A crop-spraying drone breaks its liquid into drops by flinging it off a spinning disc. The disc hangs on a 5 mm motor shaft with a flat 2 mm from its axis and an M2.5 thread in its end. Heights are from the shaft's end. The motor's housing is 8 mm above. A 5 mm feed pipe slopes inward and down at 35°, and its mouth is centred 14 mm from the axis and 2.25 mm above. Each disc receives 1.5 L/min of pesticide in water or solvent. It runs at up to 16,000 rpm, where the motor gives 0.046 N m continuously. Finer drops need more rim speed, so the disc should be as large as the motor can drive. Plan for 12,000 a year.

Torque sets the diameter. Flinging 0.025 kg/s off a 60 mm disc at 1,675 rad/s takes 0.025 × 1,675 × 0.03² = 0.038 N m. A 70 mm disc would take 0.051 N m, more than the motor has. At 60 mm the rim runs at 50 m/s.

The upper face lies 1 mm below the shaft's end, which keeps it 1.2 mm clear of the pipe's lowest edge. Liquid lands near the hub and spreads outward. Then 45 vanes, 1.4 mm high, split it into streams, and each stream leaves between teeth 1.2 mm deep.

The hub is 6.5 mm high and ends 2.5 mm below the housing. Its D-shaped bore takes the torque, and a central screw holds the disc up. Acetal resists the liquids and moulds these fine teeth cleanly. The gate sits at a tooth.

The part in build123d (millimetres):

```python
"""Spray disc. z runs up the motor's axis, and the shaft's end is at z = -112."""

from math import cos, radians, sin, tan
from build123d import *

Z = Vector(0, 0, 1)
CUT = Mode.SUBTRACT


def polar(r, angle, start=(0, 0)):
    return (start[0] + r * cos(radians(angle)), start[1] + r * sin(radians(angle)))


NOZZLE_END = -104
DISC_D = 60
DISC_Z = -115
DISC_SHAFT_END = -112
DISC_GROOVES = 45


def outline(points, plane=Plane.XY, radius=0):
    """A sketch through the points; a third number in a point is that corner's radius."""
    with BuildSketch(plane) as sketch:
        Polygon(*[p[:2] for p in points], align=None)
        for p in points:
            if r := p[2] if len(p) > 2 else radius:
                fillet(sketch.vertices().sort_by_distance((p[0], p[1], 0))[0], r)
    return sketch.sketch


def inset(points, by, radius=0):
    """The outline moved inward, its corner radii kept concentric."""
    count, out = len(points), []
    turn = 1 if sum(points[k - 1][0] * points[k][1] - points[k][0] * points[k - 1][1] for k in range(count)) > 0 else -1
    for k, p in enumerate(points):
        here = Vector(*p[:2])
        a, b = (here - Vector(*points[k - 1][:2])).normalized(), (Vector(*points[(k + 1) % count][:2]) - here).normalized()
        q = here + Z.cross(a + b) * (turn * by / (1 + a.dot(b)))
        r = p[2] if len(p) > 2 else radius
        out.append((q.X, q.Y, r and max(r - by * (1 if a.cross(b).Z * turn > 0 else -1), 0.5)))
    return out


def slab(points, start, end, draft=0, radius=0, mode=Mode.ADD, plane=Plane.XY):
    """An extrusion that narrows from start to end by the draft."""
    first = outline(points, plane.offset(start), radius)
    if not draft:
        return extrude(first, end - start, dir=plane.z_dir, mode=mode)
    return loft([first, outline(inset(points, abs(end - start) * tan(radians(draft)), radius), plane.offset(end))], ruled=True, mode=mode)


def pegs(spots, d, start, end, draft=0, mode=Mode.ADD, plane=Plane.XY):
    """Round bosses or holes, d across at start."""
    radii = [d / 2, d / 2 - abs(end - start) * tan(radians(draft))][::1 if end > start else -1]
    with Locations(*[plane.location * Pos(p[0], p[1], (start + end) / 2) for p in spots]):
        return Cone(*radii, abs(end - start), mode=mode) if draft else Cylinder(d / 2, abs(end - start), mode=mode)


def d_section(d, flat, z):
    """A shaft's section with one flat."""
    with BuildSketch(Plane.XY.offset(z)) as sketch:
        Circle(d / 2)
        with Locations((d - flat, 0)):
            Rectangle(d, d, mode=CUT)
    return sketch.sketch


CENTRE = [(0, 0)]

face, r = DISC_Z + 2, DISC_D / 2
with BuildPart() as disc:
    slab([polar(r - 1.2 * (k % 2), 180 * k / DISC_GROOVES) for k in range(2 * DISC_GROOVES)], DISC_Z, face)
    with BuildSketch(Plane.XY.offset(face)):  # vanes between the grooves
        with PolarLocations(r - 7, DISC_GROOVES):
            Rectangle(9, 1)
    extrude(amount=1.4)
    pegs(CENTRE, 9.5, face, NOZZLE_END - 2.5, 2)
    extrude(d_section(5.1, 0.5, DISC_SHAFT_END), 8, mode=CUT)
    pegs(CENTRE, 2.8, DISC_Z, DISC_SHAFT_END, mode=CUT)

result = disc.part
```
